- Links hot and cold inlets to a mixing cartridge, then mixed water through a diverter to spout or hose.
- Datum: axis, midway between inlets; x right, y to wall, z up.
- M14x1 nipples with 15 mm O-ring bores: inlets at x ±75, wall side; spout (front) and hose (below) at x 29, shouldered 20.4 and 19.3 mm from the axis.
- Saddles of radius 22.5 bear at inlets and spout.
- Check valve, 10 mm, in the hose nipple's inner end: the port's floor, 7 mm from the axis, stops it against backflow.
- Cartridge, 35 mm, seated at x -86. Ports 7 mm on radius 8.75: hot 30°, cold 150°, mixed 270°, from y towards z. Pins 4 mm at y ±11.2, z -6.5. Nut M40x1.
- Right end nipple: M40x1, 41 mm O-ring bore, flange seat x 100.
- Diverter on axis: 16.4 mm cage from x 63; 15 mm disc.
- Closing plugs: M8x1, 8.5 mm seal.
- 14 l/min, 65 °C, 25 bar test.
- 4,000 a year.

The pockets and ports lie on one axis or square to it, so a 45 mm brass CW617N bar, turned, deep-drilled and milled, does the job without a casting's cores. It is chromed.

The left pocket takes the cartridge on a flat floor. A short 7 mm drilling joins the hot port to its inlet. The cold and mixed channels are each drilled from both ends and meet at x 0, about 13 diameters deep instead of 25. The mixed one slants past the cold and hose ports. Plugs close both right ends. Seven millimetres keeps 14 l/min to 6.1 m/s and is the core size for the M8x1 plugs.

The diverter bore ends in a drill's cone, which serves as the shower seat. An offset slot lets mixed water in beside the disc. The cold port stops 10.5 mm from the axis, which leaves 2.25 mm of wall to the 16.5 mm bore. The thinnest outer wall under pressure is 2 mm, at the right O-ring bore: 2.5 × 41 ÷ (2 × 2) = 26 MPa at 25 bar.

The part in FreeCAD (millimetres):

```python
"""Body. Hot and cold drillings lead to the cartridge, and the mixed one to the diverter on the axis.
From there the shower's water runs left along the axis; the spout's runs right, and back through one more drilling."""

import FreeCAD as App
import Part
from FreeCAD import Vector
from math import cos, radians, sin, tan

EDGE = 0.3
PLAY = 0.1
POINT = tan(radians(31))
FINE = 1  # pitch of all fine threads but the outlet sleeve's
GLAND = 2.1
BODY_D, BODY_LEFT, BODY_RIGHT = 45, -113, 101
INLET_X = 75
OUTLET_X = 29
END_THREAD, END_RELIEF_D, END_RELIEF = 40, 40.4, 2.5  # M40x1 in both ends
FLOOR_X, POCKET_D, POCKET_THREAD = -86, 35.3, 11.5  # pocket for the 35 mm cartridge
DOWEL_HOLE, DOWEL_DEPTH = 4.2, 3.2  # for the cartridge's pins
CHAMBER_X = 89  # floor of the right pocket, which feeds the spout
VALVE_D, SHOWER_SEAT_X, SHOWER_BORE, CAGE_BORE, CAGE_X = 16, 55, 10.3, 16.5, 63  # diverter bore
FEED_D, FEED_X, FEED_W, FEED_OFFSET, FEED_ANGLE = 15.5, 55.4, 7, 4.9, -47  # lets mixed water in between the seats
WAY_D, COLD_WAY_AT, SPOUT_WAY_AT = 7, (11.1, 9.4), (-9.3, 10.3)  # long channels for the rated flow; 2 mm of wall round mains pressure
MIXED_MOUTH_AT, MIXED_KNEE_AT = (6.6, -12.7), (15.5, -5.5)  # the mixed channel slants past the cold port and the hose port
HOT_END, KNEE_X, WAY_OVERRUN = (-72, 10.5, 3), 0, 2  # where the drillings end
PORT_THREAD, PORT_SEAL_D, PORT_GAP = 14, 15, 3  # M14x1, over five turns, stronger than a nipple's neck; gap over the floor
INLET_FLOOR, INLET_SEAT, SPOUT_FLOOR, SPOUT_SEAT, HOSE_FLOOR, HOSE_SEAT = 10.5, 21, 8.5, 20.4, 7, 19.3
UNDERCUT_D, UNDERCUT_TO = 12, (1.8, 4)  # joins a port to its long channel
CARTRIDGE_PORT_R = 8.75
DOWEL_X = 11.2
DOWEL_Y = 6.5
COLLAR_D = 17
OUTLET_D = 22
CHECK_BORE = 7
PLUG_THREAD = 8
PLUG_SEAL_D = 8.5
PLUG_HEAD_D = 9.4
PLUG_SUNK = 0.7
PLUG_TAPPED = 10
CAP_FLANGE_D = 42.6
CAP_FLANGE = 1
CAP_SEAL_D = 41
PLUG_CONE = POINT * (PLUG_HEAD_D - PLUG_SEAL_D + PLAY) / 2
PLUG_GLAND = PLUG_CONE + GLAND
CAGE_STEP_X = CAGE_X - 3 * PLAY
X, Y, Z = Vector(1, 0, 0), Vector(0, 1, 0), Vector(0, 0, 1)
HOT, COLD, MIXED = (
    Vector(FLOOR_X, CARTRIDGE_PORT_R * cos(radians(a)), CARTRIDGE_PORT_R * sin(radians(a))) for a in (30, 150, 270)
)
COLD_KNEE, MIXED_KNEE = Vector(KNEE_X, *COLD_WAY_AT), Vector(KNEE_X, *MIXED_KNEE_AT)
PLUGGED = [(Vector(CHAMBER_X, *COLD_WAY_AT), COLD_KNEE), (Vector(CHAMBER_X, *MIXED_MOUTH_AT), MIXED_KNEE)]
DRILLINGS = [  # diameter, start, end
    (WAY_D, HOT, Vector(*HOT_END)), (WAY_D, COLD, COLD_KNEE), (WAY_D, MIXED, MIXED_KNEE),
    (WAY_D, Vector(CHAMBER_X, *SPOUT_WAY_AT), Vector(OUTLET_X - UNDERCUT_D / 2, *SPOUT_WAY_AT)),
    *[(DOWEL_HOLE, Vector(FLOOR_X, y, -DOWEL_Y), Vector(FLOOR_X + DOWEL_DEPTH, y, -DOWEL_Y)) for y in (-DOWEL_X, DOWEL_X)],
]
FEED_TO = (FEED_OFFSET * cos(radians(FEED_ANGLE)), FEED_OFFSET * sin(radians(FEED_ANGLE)))


def plane(origin, x, normal):
    """A placement with its Z along the normal and its X towards x."""
    return App.Placement(origin, App.Rotation(x, normal.cross(x), normal, "ZXY"))


BODY_AXIS = plane(Vector(0, 0, 0), Y, X)
HOT_PORT, COLD_PORT = (plane(Vector(x, 0, 0), -X, Y) for x in (-INLET_X, INLET_X))
SPOUT_PORT, HOSE_PORT = (plane(Vector(OUTLET_X, 0, 0), x, out) for x, out in ((X, -Y), (Y, -Z)))
PORTS = [(HOT_PORT, INLET_FLOOR, INLET_SEAT), (COLD_PORT, INLET_FLOOR, INLET_SEAT),
         (SPOUT_PORT, SPOUT_FLOOR, SPOUT_SEAT), (HOSE_PORT, HOSE_FLOOR, HOSE_SEAT)]


def turned(on, *profile):
    """A solid turned about a plane's normal, from points (radius, height)."""
    points = [Vector(0, r, h) for r, h in profile]
    solid = Part.Face(Part.makePolygon(points + points[:1])).revolve(Vector(0, 0, 0), Z, 360)
    solid.Placement = on
    return solid


def drill(d, start, end):
    """A hole that ends in the drill's point."""
    way = end - start
    on = plane(start, -Z, way)
    return turned(on, (0, -1), (d / 2, -1), (d / 2, way.Length), (0, way.Length + POINT * d / 2))


def slot(d, to, start, depth, on):
    """A slot from a plane's origin to a point, cut from a height over the plane."""
    a, b = Vector(0, 0, start), Vector(to[0], to[1], start)
    along = (b - a).normalize() * (d / 2)
    across = Z.cross(along)
    outline = Part.Wire([
        Part.Arc(a + across, a - along, a - across).toShape(),
        Part.LineSegment(a - across, b - across).toShape(),
        Part.Arc(b - across, b + along, b + across).toShape(),
        Part.LineSegment(b + across, a + across).toShape(),
    ])
    solid = Part.Face(outline).extrude(Vector(0, 0, depth))
    solid.Placement = on
    return solid


relief = BODY_LEFT + POCKET_THREAD
flange = BODY_RIGHT - CAP_FLANGE
profile = [
    (BODY_LEFT, END_THREAD / 2),
    (BODY_LEFT, BODY_D / 2 - EDGE),
    (BODY_LEFT + EDGE, BODY_D / 2),
    (BODY_RIGHT - EDGE, BODY_D / 2),
    (BODY_RIGHT, BODY_D / 2 - EDGE),
    (BODY_RIGHT, CAP_FLANGE_D / 2 + PLAY),  # right pocket
    (flange, CAP_FLANGE_D / 2 + PLAY),
    (flange, CAP_SEAL_D / 2 + EDGE),
    (flange - EDGE, CAP_SEAL_D / 2),
    (flange - GLAND, CAP_SEAL_D / 2),
    (flange - GLAND, END_THREAD / 2),
    (CHAMBER_X + END_RELIEF, END_THREAD / 2),
    (CHAMBER_X + END_RELIEF, END_RELIEF_D / 2),
    (CHAMBER_X, END_RELIEF_D / 2),
    (CHAMBER_X, CAGE_BORE / 2 + EDGE),  # diverter bore; the cone at its end is the shower seat
    (CHAMBER_X - EDGE, CAGE_BORE / 2),
    (CAGE_STEP_X, CAGE_BORE / 2),
    (CAGE_STEP_X, VALVE_D / 2),
    (SHOWER_SEAT_X, VALVE_D / 2),
    (SHOWER_SEAT_X - POINT * (VALVE_D - SHOWER_BORE) / 2, SHOWER_BORE / 2),
    (OUTLET_X, SHOWER_BORE / 2),
    (OUTLET_X - POINT * SHOWER_BORE / 2, 0),
    (FLOOR_X, 0),  # cartridge pocket
    (FLOOR_X, POCKET_D / 2),
    (relief + END_RELIEF, POCKET_D / 2),
    (relief + END_RELIEF, END_RELIEF_D / 2),
    (relief, END_RELIEF_D / 2),
    (relief, END_THREAD / 2),
]
points = [Vector(x, 0, -r) for x, r in profile]
body = Part.Face(Part.makePolygon(points + points[:1])).revolve(Vector(0, 0, 0), X, 360)
body = body.cut(slot(FEED_D, FEED_TO, FEED_X, FEED_W, BODY_AXIS))

for port, floor, seat in PORTS:
    body = body.cut(turned(
        port,
        (0, floor),
        ((PORT_THREAD - FINE) / 2, floor),
        ((PORT_THREAD - FINE) / 2, floor + PORT_GAP / 2),
        (PORT_THREAD / 2, floor + PORT_GAP / 2),
        (PORT_THREAD / 2, seat - GLAND),
        (PORT_SEAL_D / 2, seat - GLAND),
        (PORT_SEAL_D / 2, BODY_D),
        (0, BODY_D),
    ))
body = body.cut(turned(  # narrower than the check valve
    HOSE_PORT, (0, HOSE_FLOOR), (CHECK_BORE / 2, HOSE_FLOOR), (CHECK_BORE / 2, 0), (0, -POINT * CHECK_BORE / 2)
))
for port, seat, d in ((SPOUT_PORT, SPOUT_SEAT, COLLAR_D), (HOSE_PORT, HOSE_SEAT, OUTLET_D)):  # seats for the nipples' shoulders
    body = body.cut(turned(
        port,
        (0, seat - EDGE),
        (PORT_SEAL_D / 2, seat - EDGE),
        (PORT_SEAL_D / 2 + EDGE, seat),
        (d / 2 + PLAY, seat),
        (d / 2 + PLAY, BODY_D),
        (0, BODY_D),
    ))
for port in (HOT_PORT, COLD_PORT):  # lead-ins for the O-rings
    body = body.cut(turned(
        port,
        (0, INLET_SEAT - EDGE),
        (PORT_SEAL_D / 2, INLET_SEAT - EDGE),
        (PORT_SEAL_D / 2 + GLAND, INLET_SEAT - EDGE + GLAND),
        (0, INLET_SEAT - EDGE + GLAND),
    ))
for port, floor in ((COLD_PORT, INLET_FLOOR), (SPOUT_PORT, SPOUT_FLOOR)):
    body = body.cut(slot(UNDERCUT_D, UNDERCUT_TO, floor, PORT_GAP, port))

for d, start, end in DRILLINGS:
    body = body.cut(drill(d, start, end))
for mouth, knee in PLUGGED:
    inward = (knee - mouth).normalize()
    seat = mouth + inward * PLUG_SUNK
    thread = Part.makeCylinder(PLUG_THREAD / 2, PLUG_TAPPED, seat, inward)
    body = (
        body.cut(drill(PLUG_HEAD_D + 2 * PLAY, mouth, seat - inward * (POINT * PLAY)))
        .cut(drill(PLUG_SEAL_D, mouth, seat + inward * PLUG_GLAND))
        .cut(drill(WAY_D, mouth, knee + inward * WAY_OVERRUN))
        .cut(thread)
    )

result = body.removeSplitter()
Part.show(result)
```
